A robot arm stands on the deck of an indoor vehicle, and its foot needs a stiff anchorage below the 10 mm aluminium deck. Take the arm's axis as origin, with y forward. Two steel tubes, 40 mm wide, run fore and aft at x = ±150 and end at y = 78; the anchorage lies on top of them, and their height can be set to suit it. Four M8 × 40 screws come down on a 146 mm circle, at 45° to the axes, through 24 mm of foot and deck. Two M6 deck screws come down at x = ±175, y = −37.

During assembly, M10 cap screws with 16 mm heads, and their driver, must pass at x = ±150, y = −37. The arm's moment reaches 140 N m, and it reaches out 887 mm, where the anchorage may add at most 0.5 mm of lean. 100 a year.

Lean at the tool decides the thickness. I use 15 mm S235, which welds to the tubes. The plate is 200 mm long fore and aft. As a beam on supports 300 mm apart with 140 N m at its middle, it turns by ML/12EI = 0.0003 rad. At 887 mm reach that is 0.26 mm. Reaching forward, the arm twists the plate between its screws and the tubes, which gives about 0.35 mm. At 12 mm thickness these would be 0.51 and 0.7 mm, over the limit.

The plate is 400 mm wide, so it covers both tubes and leaves 25 mm outside each deck screw.

It is a flat laser-cut blank. The M8 and M6 holes are drilled and tapped through in a jig. An M8 × 40 screw has 16 mm left below the deck, so the thread is used over the full 15 mm, and no loose nuts are needed under the plate.

Two 18 mm holes over the tubes let the 16 mm screw heads and their driver through.

CAD program (CadQuery, mm):

```python
"""Arm plate. The origin lies 242 mm behind the arm's axis (ARM_Y), and z = 0 is the plate's underside."""

import cadquery as cq

DECK_SCREWS = [(x, y) for x in (-175, 175) for y in (-205, 205)]
PILLARS = [(x, y) for x in (-150, 150) for y in (-205, 205)]
DRIVER = 18  # driver is the hole that the M10 screws and their driver pass
PLATE_T = 15
PLATE_X = 200
ARM_PLATE_Y = (140, 340)
ARM_Y = 242
FOOT_BOLT_R = 73

result = (
    cq.Workplane("XY", origin=(0, sum(ARM_PLATE_Y) / 2, 0))
    .rect(2 * PLATE_X, ARM_PLATE_Y[1] - ARM_PLATE_Y[0])
    .extrude(PLATE_T)
    .edges("|Z")
    .fillet(8)
    .faces(">Z")
    .workplane(origin=(0, 0, 0))
    .pushPoints(PILLARS[1::2])
    .hole(DRIVER)
    .faces(">Z")
    .workplane(origin=(0, ARM_Y, 0))
    .polarArray(FOOT_BOLT_R, 45, 360, 4)
    .hole(8)
    .faces(">Z")
    .workplane(origin=(0, 0, 0))
    .pushPoints(DECK_SCREWS[1::2])
    .hole(6)
)
```
